A wheeled robot's lower frame has two steel posts on each side, and this rail ties their tops together. Measured along the rail from its middle, the posts stand at -96 and +96 mm. They are 25 mm square, with flat tops at one height. At the middle a 25 mm square steel cross beam butts against the rail's inner side, level with it, and brings the load of the upper body: 300 N downward, and 40 N m that tries to pitch the rail end over end when someone pulls at the robot's top. The frame works indoors and is coated after it is joined. 300 are needed a year.

The rail is a short beam on two posts, loaded at mid-span. The pitching moment splits to 20 N m on each side of the middle, and the 300 N adds 300 x 192 / 4 = 14 N m. Square tube of 25 x 2 mm has a section modulus of about 1.2 cm³, so the stress is about 29 MPa, far below the 235 MPa of S235.

The 25 mm size is chosen for the joints: the rail sits flush on the posts, and the cross beam meets a flat face of its own height. The posts measure 217 mm over their outer faces. I saw the tube to 227 mm, which leaves a 5 mm ledge at each end for a fillet weld. It needs no holes, so a square saw cut finishes it before welding and powder coating.

The model, in build123d:

```python
"""Side rail. It lies along z with one end at z = 0, so its middle, from which the posts are measured, is at z = 113.5."""

from build123d import *

TUBE, TUBE_WALL, TUBE_CORNER = 25, 2, 3
POST_AT = (120, 96)


def window(plane, size, corner, depth, centre=(0, 0), mode=Mode.SUBTRACT, taper=0.0):
    """A rounded rectangle extruded from a plane; a stadium if the corner is half its height."""
    with BuildSketch(plane) as outline:
        with Locations(centre):
            SlotOverall(*size) if corner >= size[1] / 2 else RectangleRounded(*size, corner)
    extrude(outline.sketch, depth, dir=plane.z_dir, taper=taper, mode=mode)


def square_tube(length):
    window(Plane.XY, (TUBE, TUBE), TUBE_CORNER, length, mode=Mode.ADD)
    window(Plane.XY, (TUBE - 2 * TUBE_WALL, TUBE - 2 * TUBE_WALL), TUBE_CORNER - TUBE_WALL, length)


with BuildPart() as rail:
    square_tube(2 * POST_AT[1] + TUBE + 10)

result = rail.part
```
